Wanted: a soft foot for the ends of a spraying drone's skids, to quiet the landing and protect the tube.

The skid is a plain 18 mm tube. Taking its free end as datum, 150 mm of it is bare before the joint with the leg begins. That joint reaches 11.5 mm below the skid's axis and should stay off level ground. Keep the foot under 35 mm across.

The aircraft weighs up to 36 kg and stands on four feet, 88 N each; a landing doubles that. The ground is stubble, gravel or wet concrete. Depots replace worn feet by hand, without glue. We need 1,200 a year.

Foam tube, cut to length, is soft, cheap to replace and needs no tooling.

At 29 mm outside, the foot reaches 14.5 mm below the skid's axis, so the leg's joint starts 3 mm off the ground. A length of 143 mm uses nearly all of the bare tube and spreads the load, while 7 mm stays free for cutting tolerance and for fingers.

The bore is 17.4 mm, 0.6 mm under the tube. The foam stretches on and holds by its own grip, so no glue is needed.

The weak spot is the 3 mm: if the foam sinks further under 177 N, the joint touches hard ground. The grade's stiffness must be tested for that.

The part in CadQuery (millimetres):

```python
"""Skid sleeve."""

import cadquery as cq

LEG_D = 18
SLEEVE_D = 29
SLEEVE_L = 143
SLEEVE_WALL = (SLEEVE_D - LEG_D) / 2 + 0.3  # the foam is stretched on

result = (
    cq.Workplane("XY")
    .circle(SLEEVE_D / 2)
    .circle(SLEEVE_D / 2 - SLEEVE_WALL)
    .extrude(SLEEVE_L)
)
```
